Two equal covers close the back of a tall cabinet. One technician must be able to take them off for service. Design the cover; 120 a year.

Datum is the top of the lower rail, midway between the screw columns. The opening is 1,340.7 mm high up to the upper rail. M4 rivet nuts sit 520.25 mm to either side, at heights of 70.3, 470.3, 870.3 and 1,270.3 mm, and their heads stand 1 mm off the frame. Their places vary by up to 0.5 mm. Between post and middle stile, 1,018 mm are free. Outside the nuts, the cover may reach 12.7 mm on the post's side and 9.5 mm on the other.

Up to 200 L/min of spent nitrogen must escape through each cover. Two bridge handles are supplied, with M4 inserts 107 mm apart. The surface is wiped with alcohol.

A cover this size in 1.21 mm 304 weighs about 14 kg, too much to hold while starting eight screws. So its lower flange, 20 deep, stands on the rail and carries the weight. It does not keep the cover upright: the centre of gravity lies about 1 mm outside the frame, so a loose cover tips outward. One hand must steady it until an upper screw is in, and an upper screw comes out last, with a hand on a handle. The upper flange stops 3 mm short of the upper rail, which leaves room to lift the cover in.

The flanges are 980.5 mm long and enter between post and stile with over 17 mm to spare at each end. The face is 1,057.5 mm wide, 8.5 mm past each screw column, and laps the frame.

The screw holes are level slots, 7 × 5.2 mm. An M4 screw finds its nut with 1.5 mm of play sideways and 0.6 mm up and down.

Eighteen slots of 60 × 5 mm near the top open about 5,300 mm². At 200 L/min the gas passes at 0.6 m/s, with almost no back pressure.

The handles stand upright, 600 mm apart, a comfortable span for two hands. The cover is laser cut and folded.

CAD program (CadQuery, mm):

```python
"""Rear cover: x runs across, y up and z out of the cabinet.

The origin lies on the outer face, 670.3 mm above the brief's datum.
"""

import cadquery as cq

T, BEND_R = 1.21, 1.6  # 18 gauge sheet and its inside bend radius
FOLD = T + BEND_R
TUBE = 25.4
HALF = TUBE / 2
SCREW_HOLE = 5.2  # wide clearance for M4
PITCH = 420
HEIGHT = 1700
POSTS = [PITCH * (i - 2.5) for i in range(6)]
END_X = POSTS[-1]
MID_Z = 320
TOP_Z = HEIGHT - T - HALF
MULLION_L = TOP_Z - MID_Z - TUBE
PULL_L = 118
PULL_BAR = 11
PULL_HOLES = [side * (PULL_L - PULL_BAR) / 2 for side in (-1, 1)]
STILE_X = 9.5
COVER_SPAN = END_X - STILE_X
COVER_ROWS = (-600, -200, 200, 600)
COVER_LAP, COVER_D, COVER_GAP, COVER_SLOT, GRIP_XS = 8.5, 20, 3, (7, SCREW_HOLE), (-300, 300)
VENT, VENT_GRID, VENT_Z = (60, 5), (80, 16, 6, 3), 560


def rounded_block(length, width, depth, radius):
    """A block along x, its top at z = 0 and its long top edges rounded."""
    return (
        cq.Workplane("XY")
        .box(length, width, depth)
        .edges(">Z and |X")
        .fillet(radius)
        .translate((0, 0, -depth / 2))
    )


def channel(length, width, depth):
    inside = rounded_block(length + 2, width - 2 * T, depth, BEND_R).translate((0, 0, -T))
    return rounded_block(length, width, depth, FOLD).cut(inside)


def rear_panel(span, opening, rows, vent_z):
    """Its lower flange stands on a rail while the screws go in."""
    width, height = span + 2 * COVER_LAP, opening - COVER_GAP
    outline = (
        cq.Workplane("XY")
        .box(width, height - 2 * FOLD - 4, 4 * COVER_D)
        .edges("|Z")
        .fillet(3)
        .union(cq.Workplane("XY").box(span - 60, opening, 4 * COVER_D))
    )
    slots = (
        cq.Workplane("XY")
        .pushPoints([(side * span / 2, z) for side in (-1, 1) for z in rows])
        .slot2D(*COVER_SLOT)
        .extrude(COVER_D, both=True)
    )
    vents = (
        cq.Workplane("XY", origin=(0, vent_z, 0))
        .rarray(*VENT_GRID)
        .slot2D(*VENT)
        .extrude(COVER_D, both=True)
    )
    return (
        channel(width + 2, height, COVER_D)
        .intersect(outline)
        .translate((0, -COVER_GAP / 2, 0))
        .cut(slots)
        .cut(vents)
    )


grip_holes = (
    cq.Workplane("XY")
    .pushPoints([(x, z) for x in GRIP_XS for z in PULL_HOLES])
    .circle(2.4)
    .extrude(COVER_D, both=True)
)

result = rear_panel(COVER_SPAN, MULLION_L, COVER_ROWS, VENT_Z).cut(grip_holes)
```
